To close a spring-driven circuit breaker, a rocker pushes a crank on the main shaft. Wanted is the link between the two.

- Pins: 10 mm at both ends, parallel, with centres 77.9 mm apart.
- Both ends work in forks 13.5 mm wide.
- Room round the pins: 22 mm to the floor of the crank's fork, and 24 mm to a roller in the rocker.
- Load: mostly push. A cam presses the rocker with up to 7 kN (estimate) at 41 mm from its axis, and the link acts at 32 mm, so at most 7 x 41 / 32 = 9 kN.
- The rocker swings 42° and the crank 70°, 10,000 times each way.
- Greased pins, dry indoor air.
- One per breaker, 500 a year.

The link is flat and has two parallel holes, so it is laser-cut from 12.7 mm C45 plate. The holes are then finished to 10 mm, and the piece is blackened. No bend or weld is needed.

The plate nearly fills the 13.5 mm forks and leaves 0.4 mm on each side. This gives the pins a long bearing: 9,000 / (10 x 12.7) = 71 N/mm².

The eyes are 20 mm across, which puts 5 mm of steel round each hole and stays well inside the room at both ends. The waist between them is 13 mm wide and carries 9,000 / (13 x 12.7) = 55 N/mm². Radii of 10 mm lead from the waist into the eyes, so there is no notch where the load changes direction.

The model, in FreeCAD:

```python
"""Drive link."""

from math import asin, cos, degrees, radians, sin

import FreeCAD as App
import Part
from FreeCAD import Vector


def polar(origin, radius, angle):
    return origin + Vector(radius * cos(radians(angle)), radius * sin(radians(angle)), 0)


ZERO = Vector(0, 0, 0)
T13 = 12.7
MAIN = Vector(0, 955, 0)
PIN_D = 10
CRANK_R = 40
ROCKER = Vector(42, 844, 0)
LINK_ARM = 69.5
LINK_ARM_ANGLE = 139
DRIVE_ANGLE = 170
DRIVE_PIN, ROCKER_PIN = polar(MAIN, CRANK_R, DRIVE_ANGLE), polar(ROCKER, LINK_ARM, LINK_ARM_ANGLE)
DRIVE_LINK = (DRIVE_PIN - ROCKER_PIN).Length
END_R = 10
BAR_WIDTH = 13
FILLET_R = 10


def holes(shape, diameter, places):
    """Through holes along z."""
    return shape.cut([Part.makeCylinder(diameter / 2, T13 + 2, p - Vector(0, 0, 1)) for p in places])


# Fillet between the round end and the bar: points on the end, mid-arc and on the bar
lean = degrees(asin((BAR_WIDTH / 2 + FILLET_R) / (END_R + FILLET_R)))
centre = polar(ZERO, END_R + FILLET_R, lean)
top_left = [
    polar(ZERO, END_R, lean),
    polar(centre, FILLET_R, (lean + 180 + 270) / 2),
    Vector(centre.x, BAR_WIDTH / 2, 0),
]
top_right = [Vector(DRIVE_LINK - p.x, p.y, 0) for p in top_left]
bottom_left = [Vector(p.x, -p.y, 0) for p in top_left]
bottom_right = [Vector(p.x, -p.y, 0) for p in top_right]

outline = [
    Part.Arc(*top_left),
    Part.LineSegment(top_left[2], top_right[2]),
    Part.Arc(*reversed(top_right)),
    Part.Arc(top_right[0], Vector(DRIVE_LINK + END_R, 0, 0), bottom_right[0]),
    Part.Arc(*bottom_right),
    Part.LineSegment(bottom_right[2], bottom_left[2]),
    Part.Arc(*reversed(bottom_left)),
    Part.Arc(bottom_left[0], Vector(-END_R, 0, 0), top_left[0]),
]
face = Part.Face(Part.Wire([curve.toShape() for curve in outline]))
link = face.extrude(Vector(0, 0, T13))
link = holes(link, PIN_D, [ZERO, Vector(DRIVE_LINK, 0, 0)])

result = link
Part.show(result)
```
